A vacuum interrupter is to be cast into epoxy, which shrinks as it cures and would press on the brittle ceramic; this part lies between the two as a cushion. Measured from one end of the interrupter, which is 167 mm long, the ceramic is 88 in diameter from 18 to 149. Beyond it stand steel caps of 84, whose outer corners are rounded by 4.5; the caps themselves may touch the resin. The epoxy barrel is 118 outside and must keep a wall of at least 12. With the breaker open, 12 kV stands between the two ends, and 75 kV as an impulse, so no air may remain at the ceramic's surface. Nothing moves, and the pole is never opened again; 9,000 are made a year.

The cushion has to be soft, insulating and free of gaps. Liquid silicone, injected round the finished interrupter, can meet all three: it fills every step at the ceramic's ends, where a sleeve pulled on afterwards would trap air, and air there would discharge at 12 kV. Filling is not enough, though: silicone does not stick to ceramic, steel or epoxy by itself, and on cooling it shrinks far more than they do, so it could come away and open a gap. The interrupter must therefore be primed before the silicone is injected, and the jacket's outside before the epoxy is cast. The outside is one plain cylinder of 92. That gives 2 mm of silicone over the ceramic and 4 over the narrower caps, and leaves (118 - 92) / 2 = 13 of epoxy, 1 more than required. The jacket runs from 5 to 162, so it overlaps each cap by 13 and covers the joints between steel and ceramic as well. It starts at 5 because the cap's corner is rounded up to 4.5; further out, the silicone would follow the curve.

The part in FreeCAD (millimetres):

```python
"""Jacket."""

import FreeCAD as App
import Part
from FreeCAD import Vector

BOTTLE_L = 167
BOTTLE_D = 88
JACKET_D = 92
JACKET_END = 5
CAP_D = 84
CAP_H = 18

jacket = Part.makeCylinder(JACKET_D / 2, BOTTLE_L - 2 * JACKET_END, Vector(0, 0, JACKET_END))
jacket = jacket.cut(Part.makeCylinder(CAP_D / 2, BOTTLE_L))
jacket = jacket.cut(Part.makeCylinder(BOTTLE_D / 2, BOTTLE_L - 2 * CAP_H, Vector(0, 0, CAP_H)))

result = jacket
Part.show(result)
```
